Design the frame that ties together arms, legs, body and batteries of a 9 kg spray quadcopter, used outdoors in the wet; we need 600 a year. Measured from mid-body, x to the tail and z = 0 at its underside, four arm roots lie at z = 0 on lines that leave the middle plane at x = −78, 31° ahead of abeam, and at x = 83, 34° behind; each is a 26 mm spigot with flats above and below, 23 mm apart and 4.4 mm wide, 36 mm (front) or 30 mm (rear) along its line, which rise toward the tail by 16° (front) or 6° (rear), and a rotor lifts with 48 N up to 385 mm beyond them. Leg flanges meet the underside with M3 screws at x = ±20.5, y = ±32 and ±55.5 and bring 120 N per foot on landing, a belly tray closes it from below with twelve M3 screws, and on top, at z = 19, sit a body shell and two batteries sliding on 9 mm keels at y = ±39.5. The legs' round knees, 32 mm across, are centred at x = 0, y = ±70, z = 0 and reach into the side walls. A radio board hangs at z = 0 on four 2.2 mm screws at x = −26.5 and 40.5, y = ±22.5; two M3 screws at x = −86, y = ±20.75 pass up into a heat sink. Cables pass through the top from x = −76 to −50, 100 mm wide, and from x = 62 to 82, 14 mm wide.

Thrust and landing loads meet here among many seats and screw points, so I mould the frame in glass-filled nylon, PA6-GF30: a tray open downward, 255 × 126 mm without its arm seats, with 2.5 mm walls.

A half-round seat in the wall holds each spigot down. Thrust levers its inner end, 36 mm away, down with 48 × 349 / 36 = 465 N, so two screw bosses flank that end for a clamp. A 4 mm rib enters the flat there and stops the arm from turning or sliding out.

Two 2 mm ribs cross the tray at x = ±20.5, in line with the leg screws, and carry the landing's bending from leg to leg. The 28 M3 points underneath are bosses of about 8 mm for threaded inserts.

On top, pairs of ribs 2.2 mm high stand 9.6 mm apart and guide the 9 mm keels. Everything draws along z; the ribs and bosses have at least half a degree of draft.

The part in CadQuery (millimetres):

```python
"""Deck frame."""

import math
import cadquery as cq

CLEAR = {2: 2.4, 2.5: 2.9, 3: 3.4, 4: 4.5}


def tan(angle):
    return math.tan(math.radians(angle))


def both(half):
    """A list of points or corners on the +y side, closed by its mirror image."""
    return [*half, *[(x, -y, *rest) for x, y, *rest in reversed(half)]]


def oblong(x0, x1, half_width, r):
    return both([(x0, half_width, r), (x1, half_width, r)])


FRONT = dict(x=-78, heading=121, pivot=94, lean=16)  # x: where the arm's line crosses the middle
REAR = dict(x=83, heading=56, pivot=88, lean=-6)
ARMS = [(FRONT, -1), (FRONT, 1), (REAR, -1), (REAR, 1)]  # kind, side
CHASSIS_PLAN = both([(-132, 34, 12), (-115, 54, 12), (-80, 60, 40), (-45, 63, 40), (104, 63, 12), (123, 28, 12)])
DECK_Z = 19
FRAME_WALL = 2.5
STUB_D, SPIGOT_D, KEY_FLATS, KEY_W, KEY_RIB = 32, 26, 23, 4.4, 4
ROOT_CAP_SCREWS = both([(0, 17.5)])
MOUTH_AT = -35
MOUTH_SPAN = 19.5
MOUTH_EAR_R = 5
WAIST_SCREWS, LIP_W, LIP_H, LIP_PLAY = both([(-36, 55.5), (36, 55.5)]), 1.1, 2, 0.15  # the belly's lip enters the deck
WELL_FLOOR = 3
SMALL_BOSS_D, SMALL_PILOT_D = 5, 1.8  # for 2.2 mm thread-forming screws
INSERT_D, INSERT_L, INSERT_BOSS_D, INSERT_BOSS_H = 4, 6, 8, 9.5
HATCH, SPINE_HATCH = (-76, -50, 50), (62, 82, 7)  # cable ways through deck and shell floor (x0, x1, half width)
SHELL_SCREWS = [(-82, 31), (-82, -31), (-36, 0), (94, 0)]
TIE_W, TIE_Z, NOTCH_TIE_Y = 2, (0.5, DECK_Z), 49  # two ribs cross the deck from leg to leg, and one bridges each leg's notch
RADIO_X = 7
RADIO_Z = 0
RADIO_PILOT_L = 6
RADIO_HOLES = both([(-33.5, 22.5), (33.5, 22.5)])
SINK_HALF = 24
SINK_LEG = 6.5
SINK_Y = SINK_HALF - SINK_LEG / 2
SINK_FEET = both([(-86, SINK_Y)])
PACK_Y = 39.5
RUNNER_PLAY = 0.6
RAIL_W = 1.5
RAIL_H = 2.2
RAIL_X = (-38, 106)
KEEL_W = 9  # the lower runner is too wide for the upper rails, so a pack goes in only one way up
KEY_AT = -58
KNUCKLE = -22
KNEE_Y = 70
SOLE_Y = (28, 59.5)
SOLE_SCREW_X = 20.5
SOLE_SCREWS = [(x, y) for x in (-SOLE_SCREW_X, SOLE_SCREW_X) for y in (SOLE_Y[0] + 4, SOLE_Y[1] - 4)]
HEEL_HALF = 14.7


def outline(corners, z=0, inset=0):
    """The closed line through clockwise corners (x, y, radius) at height z, drawn in by inset."""
    points = [cq.Vector(x, y, 0) for x, y, _ in corners]
    up = cq.Vector(0, 0, 1)
    line = cq.Workplane("XY", origin=(0, 0, z))
    for k, point in enumerate(points):
        come = (point - points[k - 1]).normalized()
        go = (points[(k + 1) % len(points)] - point).normalized()
        first, second = come.cross(up), go.cross(up)
        r = max(corners[k][2] - inset, 0.5)
        centre = point + (first + second) * ((inset + r) / (1 + first.dot(second)))
        start, middle, end = [(centre - way * r).toTuple()[:2] for way in (first, (first + second).normalized(), second)]
        line = line.lineTo(*start) if k else line.moveTo(*start)
        line = line.threePointArc(middle, end)
    return line.close()


def placed(body, places):
    """Copies of a body at each of the places."""
    return cq.Workplane("XY").newObject([body.val().moved(place) for place in places])


def pegs(points, z0, z1, d, draft=0):
    """Round bosses or holes, d across at z0 and narrowing toward z1."""
    high, up = z1 - z0, cq.Vector(0, 0, 1)
    bases = [cq.Vector(x, y, z0) for x, y in points]
    if draft:
        solids = [cq.Solid.makeCone(d / 2, d / 2 - high * tan(draft), high, base, up) for base in bases]
    else:
        solids = [cq.Solid.makeCylinder(d / 2, high, base, up) for base in bases]
    return cq.Workplane("XY").newObject(solids)


def slab(xs, ys, zs, draft, at=(cq.Location(),)):
    """A rib, pad or window between pairs of limits (a single number: so far to each side), narrowing from the first z to the second."""
    (x0, x1), (y0, y1), (z0, z1) = [v if isinstance(v, tuple) else (-v, v) for v in (xs, ys, zs)]
    long, wide, high = x1 - x0, y1 - y0, z1 - z0
    lean = high * tan(draft)
    rib = cq.Workplane("XZ", origin=(x0, y1, z0)).wedge(
        long, high, wide, lean, lean, long - lean, wide - lean, centered=False
    )
    return placed(rib, at)


def arm_line(arm):
    """At the hinge pin, x outward along the arm, z up."""
    kind, side = arm
    turn = cq.Location((kind["x"], 0, 0), (0, 0, 1), side * kind["heading"])
    return turn * cq.Location((kind["pivot"], 0, 0))


def hinge(arm):
    """At the hinge pin, x outward along the arm, y the way it folds."""
    kind, side = arm
    folds_left = (kind is FRONT) == (side < 0)
    return arm_line(arm) * cq.Location((0, 0, 0), (1, 0, 0), kind["lean"] if folds_left else 180 - kind["lean"])


def on_arms(along, span):
    """A point to each side of each arm's line."""
    return [(arm_line(a) * cq.Location((along, y, 0))).toTuple()[0][:2] for a in ARMS for y in (-span, span)]


ARM_LINES = [arm_line(a) for a in ARMS]
SIDES = [cq.Location((0, 0, 0), (0, 0, 1), 180), cq.Location()]
ROOT_SCREWS, MOUTH_SCREWS = on_arms(KEY_AT, ROOT_CAP_SCREWS[0][1]), on_arms(MOUTH_AT, MOUTH_SPAN)
LEG_SCREWS = [(side * x, side * y) for side in (-1, 1) for x, y in SOLE_SCREWS]
CHASSIS_SCREWS = MOUTH_SCREWS + WAIST_SCREWS
INNER_PLAN = outline(CHASSIS_PLAN, 0, INSERT_D).extrude(1).solids().val()
INNER_SCREWS = [(x, y) for x, y in CHASSIS_SCREWS if INNER_PLAN.isInside(cq.Vector(x, y, 0.5))]
DECK_INSERTS = ROOT_SCREWS + LEG_SCREWS + CHASSIS_SCREWS
RADIO_POINTS = [(RADIO_X + x, y) for x, y in RADIO_HOLES]


def stubs(d):
    """Half-round seats for the arm roots, above the parting."""
    seat = (
        cq.Workplane("YZ", origin=(KEY_AT, 0, 0))
        .moveTo(-d / 2, 0)
        .threePointArc((0, d / 2), (d / 2, 0))
        .close()
        .extrude(KNUCKLE - KEY_AT)
    )
    return placed(seat, ARM_LINES)


def mouth_ears():
    plan = oblong(MOUTH_AT - 14, MOUTH_AT + MOUTH_EAR_R, MOUTH_SPAN + MOUTH_EAR_R, MOUTH_EAR_R)
    return placed(outline(plan).extrude(WELL_FLOOR, taper=2), ARM_LINES)


def key_rib(arm):
    """Taken from the deck's room: a saddle over the spigot's inner end, which enters its flat."""
    spigot = (
        cq.Workplane("YZ")
        .circle(SPIGOT_D / 2)
        .extrude(KEY_W, both=True)
        .intersect(cq.Workplane("XY").box(2 * KEY_W, STUB_D, KEY_FLATS))
    )
    rib = slab((KEY_AT - KEY_RIB / 2, KEY_AT + KEY_RIB / 2), ROOT_CAP_SCREWS[0][1], (0, DECK_Z), -0.5, [arm_line(arm)])
    return rib.cut(placed(spigot, [hinge(arm) * cq.Location((KEY_AT, 0, 0))]))


def lips(play):
    """The inner half of the wall, carried over the parting along the nose and both sides."""
    nose, side, zs = CHASSIS_PLAN[0][0] + FRAME_WALL, CHASSIS_PLAN[3][1] - FRAME_WALL, (0, LIP_H + play)
    lip = slab((nose - LIP_W - play, nose + 2 * play), 22 + play, zs, 1)
    for y in (-1, 1):
        ys = tuple(sorted((y * (side - 2 * play), y * (side + LIP_W + play))))
        lip = lip.add(slab((44 - play, 84 + play), ys, zs, 1))
    return lip


def rails(z0, z1, runner):
    """Two pairs of ribs, between which the batteries' runners slide."""
    beside = (runner + RUNNER_PLAY + RAIL_W) / 2
    places = [cq.Location((0, y + side, 0)) for y in (-PACK_Y, PACK_Y) for side in (-beside, beside)]
    return slab(RAIL_X, RAIL_W / 2, (z0, z1), 1, places)


def deck_room():
    room = outline(CHASSIS_PLAN, 0, FRAME_WALL).extrude(ceiling, taper=math.degrees(math.atan2(0.45, ceiling)))
    leg_ties = [cq.Location((x, 0, 0)) for x in (-SOLE_SCREW_X, SOLE_SCREW_X)]
    notch_ties = [cq.Location((0, y, 0)) for y in (-NOTCH_TIE_Y, NOTCH_TIE_Y)]
    room = room.cut(slab(TIE_W / 2, KNEE_Y, TIE_Z, -0.5, leg_ties))
    room = room.cut(slab(SOLE_SCREW_X, TIE_W / 2, TIE_Z, -0.5, notch_ties))
    room = room.faces(">Z").edges().fillet(1)
    room = room.union(stubs(SPIGOT_D)).union(lips(LIP_PLAY))
    heel = cq.Workplane("XZ", origin=(0, KNEE_Y, 0)).circle(HEEL_HALF).extrude(KNEE_Y - (SOLE_Y[1] - 2))
    room = room.union(placed(heel, SIDES))
    for arm in ARMS:
        room = room.cut(key_rib(arm))
    room = room.cut(pegs(DECK_INSERTS, 0, DECK_Z, INSERT_BOSS_D, -0.5))
    # a rib from each inner boss to the side wall
    for x, y in INNER_SCREWS:
        ys = tuple(sorted((y, math.copysign(KNEE_Y, y))))
        room = room.cut(slab((x - TIE_W / 2, x + TIE_W / 2), ys, TIE_Z, -0.5))
    return (
        room.cut(pegs(RADIO_POINTS, RADIO_Z, DECK_Z, SMALL_BOSS_D, -0.5))
        .union(pegs(DECK_INSERTS, 0, INSERT_L + 1.5, INSERT_D))
        .union(pegs(ROOT_SCREWS + LEG_SCREWS + INNER_SCREWS, INSERT_L, ceiling, INSERT_D - 0.2, 0.5))
        .union(pegs(RADIO_POINTS, RADIO_Z, RADIO_Z + RADIO_PILOT_L, SMALL_PILOT_D))
    )


ceiling = DECK_Z - FRAME_WALL
frame = (
    outline(CHASSIS_PLAN)
    .extrude(DECK_Z, taper=math.degrees(math.atan2(0.5, DECK_Z)))
    .union(stubs(STUB_D))
    .union(mouth_ears())
    .union(pegs(MOUTH_SCREWS, 0, INSERT_BOSS_H, INSERT_BOSS_D + 0.6, 1))
    .union(slab((MOUTH_AT - 1.5, MOUTH_AT + 1.5), MOUTH_SPAN, (0, INSERT_BOSS_H), 1, ARM_LINES))
    .cut(deck_room())
    .union(rails(DECK_Z, DECK_Z + RAIL_H, KEEL_W))
)
for x0, x1, half in (HATCH, SPINE_HATCH):
    frame = frame.cut(outline(oblong(x0, x1, half, 4), ceiling).extrude(DECK_Z - ceiling))
frame = frame.cut(pegs(SHELL_SCREWS + SINK_FEET, ceiling, DECK_Z, CLEAR[3]))

result = frame
```
